Please design the plate that closes a quadcopter's arm clamp from above and carries its circuit boards. Positions are from the frame's middle, x forward.

- Below: four arm roots, held by M3 screws at (±24, ±11) and (±24, 0). Each motor pulls its arm up with 15 N, 70 mm out from the corner screw.
- Above: posts with 5.3 mm feet at (±24, ±11), which take the corner screws.
- M3 press nuts go in from above at (±24, 0), and at (±10, ±10) for the boards. Their knurled shanks are 4.3 mm in diameter and 1.8 mm long, and must not touch the arms.
- A central bar sends up three tenons, 4.5 mm wide and 1.6 mm high: 7 mm long at x = 0 and 5 mm long at x = ±14. They must key the plate without standing above it.

The boards weigh 50 g. Quantity is 400 a year.

The nuts set the thickness: 2 mm sheet hides their 1.8 mm shanks, so the arms bear on a flat face. It also covers the 1.6 mm tenons. The material is twill carbon laminate, drilled, reamed and routed in one set-up so that mortises and screw holes stay true to each other. It has to be bought in, as the only laminate in stock is phenolic. That is too soft for this frame, which is for racing: the section is sized for carbon, and phenolic, at about 7 GPa against some 55 GPa, would bend about eight times as far under the same load. Carbon wears cutters and its dust is harmful, so the sheet is cut with diamond-coated tools under extraction. It also conducts, so the boards need spacers that hold their solder joints clear of the plate.

Nut seats are reamed to 4.2 mm, 0.1 mm under the knurl, with a small lead-in. Screws from below pull the nut flanges down on to the plate. The corner holes are 3.1 mm and locate the posts and arms.

The mortises have 0.1 mm of play a side. A round cutter cannot leave square corners, so each corner is relieved with a 1.1 mm radius dog-bone. The plate's corners are rounded at 4.6 mm nearly about the post screws, which supports the whole foot and gives the arm an edge to bear on when it lifts. Two side slots and two forward-pointing arrow windows take out weight.

The part in build123d (millimetres):

```python
"""Mid plate."""

from math import sqrt
from build123d import *

POST_X, POST_Y = 24, 11
PLATE_T = 2  # twill carbon laminate
STACK_PITCH = 20  # flight stack standard 20 x 20, M3
M3_CLEAR = 3.1
INSIDE_R = 1.1  # tightest inside corner of the routed pieces
LEAD_IN = 0.1
KEY_PLAY = 0.1  # a side, in the mortises
TENON_PITCH = 14
TENON_W = 4.5
TENONS = [(-TENON_PITCH, 5), (0, 7), (TENON_PITCH, 5)]  # x, length
MID_OUTLINE = [(29, 0, 20), (28.7, 5, 10), (29.6, 18.4, 4.6), (16.5, 12.5, 6), (10, 14.5, 5), (0, 13.2, 30)]  # a quarter
MID_SLOT = [(0, 9.7, 20), (4.9, 10.3, 1.5), (4.9, 6.5, 2), (0, 5, 8)]  # a half
ARROW = [(5, 0, INSIDE_R), (0, 3.6, INSIDE_R)]  # a half
ARROW_X = (-9, 5.5)
NUT_SEAT_D = 4.2  # reamed for the knurled shank of an M3 press nut
POSTS = [(x, y) for x in (POST_X, -POST_X) for y in (POST_Y, -POST_Y)]
LAPS = [(POST_X, 0), (-POST_X, 0)]
STACK = [(x * STACK_PITCH / 2, y * STACK_PITCH / 2) for x in (1, -1) for y in (1, -1)]


def rounded(corners):
    """The face inside a ring of corners (x, y, radius)."""
    with BuildSketch() as sketch:
        with BuildLine():
            FilletPolyline([c[:2] for c in corners], radius=[c[2] for c in corners], close=True)
        make_face()
    face = sketch.face()
    return face if face.normal_at().Z > 0 else -face


def both_sides(half):
    """Corners mirrored about the x axis."""
    return half + [(x, -y, r) for x, y, r in half[::-1] if y]


def both_ends(half):
    """Corners mirrored about the y axis."""
    return half + [(-x, y, r) for x, y, r in half[::-1] if x]


with BuildPart() as plate:
    with BuildSketch():
        add(rounded(both_sides(both_ends(MID_OUTLINE))))
        with PolarLocations(0, 2):
            add(rounded(both_ends(MID_SLOT)), mode=Mode.SUBTRACT)
        with Locations(*[(x, 0) for x in ARROW_X]):
            add(rounded(both_sides(ARROW)), mode=Mode.SUBTRACT)
        # Mortises for the central bar's tenons, with dog-boned corners
        for x, length in TENONS:
            size = (length + 2 * KEY_PLAY, TENON_W + 2 * KEY_PLAY)
            with Locations((x, 0)):
                Rectangle(*size, mode=Mode.SUBTRACT)
                with GridLocations(*(s - INSIDE_R * sqrt(2) for s in size), 2, 2):
                    Circle(INSIDE_R, mode=Mode.SUBTRACT)
        with Locations(*POSTS):
            Circle(M3_CLEAR / 2, mode=Mode.SUBTRACT)
    extrude(amount=PLATE_T)
    with Locations(*[(x, y, PLATE_T) for x, y in STACK + LAPS]):
        CounterSinkHole(NUT_SEAT_D / 2, NUT_SEAT_D / 2 + LEAD_IN, counter_sink_angle=90)

result = plate.part
```
